The barrel of a water cannon swings in a slot of the cover. A drum turns with it and fills most of the slot; this piece closes what remains on one side and at both ends, so that spray and dust stay away from the drives.

Measured from the frame's face, and (rearward, toward the crown) from the tilt axis:
- Three M3 screws through the frame at (−63, −52), (−62, 48) and (33, 78).
- Drum: 84 mm radius, from 11 to 78.5 mm off the frame. It must never touch.
- The opposite wall stands 79.4 mm off the frame.
- A sensor lead leaves the drum's end face 45 mm from the axis and moves with it.
- The slot's inner lips end at −63.5 toward the crown and 50.5 rearward, and lie 85 mm ahead of the axis and 99.5 mm toward the crown.
- Dark, since it can be seen. 800 a year.

Light sheet is enough, as the piece carries no load: 1.5 mm 5052 aluminium, laser-cut, bent twice and anodised black.

The flat part is an arch that stands on three 10 mm standoffs, pressed in, which puts it about 1 mm from the drum's end face. Its outer edge reaches just past the slot's lips. The drum closes the middle by itself, so the arch has an opening of 68 mm radius. That still laps the drum's end and lets the sensor lead pass.

Two flanges, 70 mm high, reach across the drum, one beyond each end of the slot. They stop 1.2 mm from the drum's rim and about 1 mm short of the opposite wall. All these gaps are small enough to turn away splashes and coarse dirt. Fine dust and mist can still drift through, and the drives must bear that little; their meshes are packed with grease.

The bends need a closer tolerance than the usual ±1°. At 70 mm, 1° moves a flange's end by 70 × tan 1° = 1.2 mm, which takes up to 0.9 mm of the 1.2 mm at the drum's rim. The drawing must therefore ask for 90° ± 0.5° at both bends. That leaves 0.7 mm for the drum's own tolerance and the play of the screws.

The model, in CadQuery:

```python
"""Slot liner. The wall between frame and drum (SHIELD in the names below); its two flanges reach across the drum at the ends of the slot.

x points rearward and y toward the crown, both from the tilt axis. z = 0 is the sheet's face toward the frame, 8.48 off the frame's own face.
"""

import math
import cadquery as cq

SHEET = 1.52
CLINCH = {3: (4.2, 6.3, 1.5), 4: (5.4, 7.9, 2), 5: (6.4, 8.7, 2)}  # shank, body, height


def tan(angle):
    return math.tan(math.radians(angle))


TILT_Z = 351
SEAM_Z = 173
CROWN_Z = 462
SKIRT_Y = 103
FACE_DRAFT = 2
CHEEKS = (99, SKIRT_Y, CROWN_Z, 78, 21)  # half width, half depth, top, arch radius, edge radius
LIP_DEPTH = 11.5
SHIELD_R = 84
LINER_GAP = 1.2
LINER_INSET = LIP_DEPTH - 1.5
LINER_BORE = 68
LINER_H = 70
LINER_FRONT = -88.5
LINER_CHIN = -65
LINER_BACK = 52
LINER_TOP = 90.5
LINER_POSTS = [(-63, -52), (-62, 48), (33, 78)]


def bent_flange(start, end, thick, high):
    """A flange bent up, to a radius of one thickness, from the edge of a sheet that lies to the left of start and end."""
    start, end = cq.Vector(*start), cq.Vector(*end)
    edge = end - start
    mid = math.sqrt(0.5)
    return (
        cq.Workplane(cq.Plane(origin=start, xDir=edge.cross(cq.Vector(0, 0, 1)), normal=-edge))
        .moveTo(0, 0)
        .threePointArc((2 * thick * mid, 2 * thick * (1 - mid)), (2 * thick, 2 * thick))
        .lineTo(2 * thick, high)
        .lineTo(thick, high)
        .lineTo(thick, 2 * thick)
        .threePointArc((thick * mid, thick * (2 - mid)), (0, thick))
        .close()
        .extrude(-edge.Length)
    )


def arch(half_y, top, corner, inset=0):
    """A sheet in the side view of the cover's cheeks, the walls on both sides of the slot, moved in by the inset, about the tilt axis."""
    top -= inset
    foot, crown = half_y - inset, half_y - inset - (top - SEAM_Z) * tan(FACE_DRAFT)
    return (
        cq.Workplane("XY", origin=(0, -TILT_Z, 0))
        .polyline([(-foot, SEAM_Z), (foot, SEAM_Z), (crown, top), (-crown, top)])
        .close()
        .extrude(SHEET)
        .edges("|Z and >Y")
        .fillet(corner - inset)
    )


CHIN_FOLD, BACK_FOLD = LINER_CHIN + SHEET, LINER_BACK - SHEET
LINER_FOLDS = [((LINER_FRONT, CHIN_FOLD), (-math.sqrt((SHIELD_R + LINER_GAP) ** 2 - LINER_CHIN ** 2), CHIN_FOLD)),
               ((BACK_FOLD, math.sqrt((SHIELD_R + LINER_GAP) ** 2 - LINER_BACK ** 2)), (BACK_FOLD, LINER_TOP))]


def liner_sheet():
    (front, chin), (back, top) = LINER_FOLDS
    bounds = (
        cq.Workplane("XY")
        .polyline([front, chin, (chin[0], 0), (0, back[1]), back, top, (top[0] - 20, top[1] + 20), (front[0], top[1] + 20)])
        .close()
        .extrude(SHEET)
    )
    bore = cq.Workplane("XY").circle(LINER_BORE).extrude(SHEET)
    posts = cq.Workplane("XY").pushPoints(LINER_POSTS).circle(CLINCH[3][0] / 2).extrude(SHEET)
    return arch(*CHEEKS[1:4], LINER_INSET).intersect(bounds).cut(bore).cut(posts)


liner = liner_sheet()
for fold in LINER_FOLDS:
    liner = liner.union(bent_flange(*fold, SHEET, LINER_H))

result = liner
```
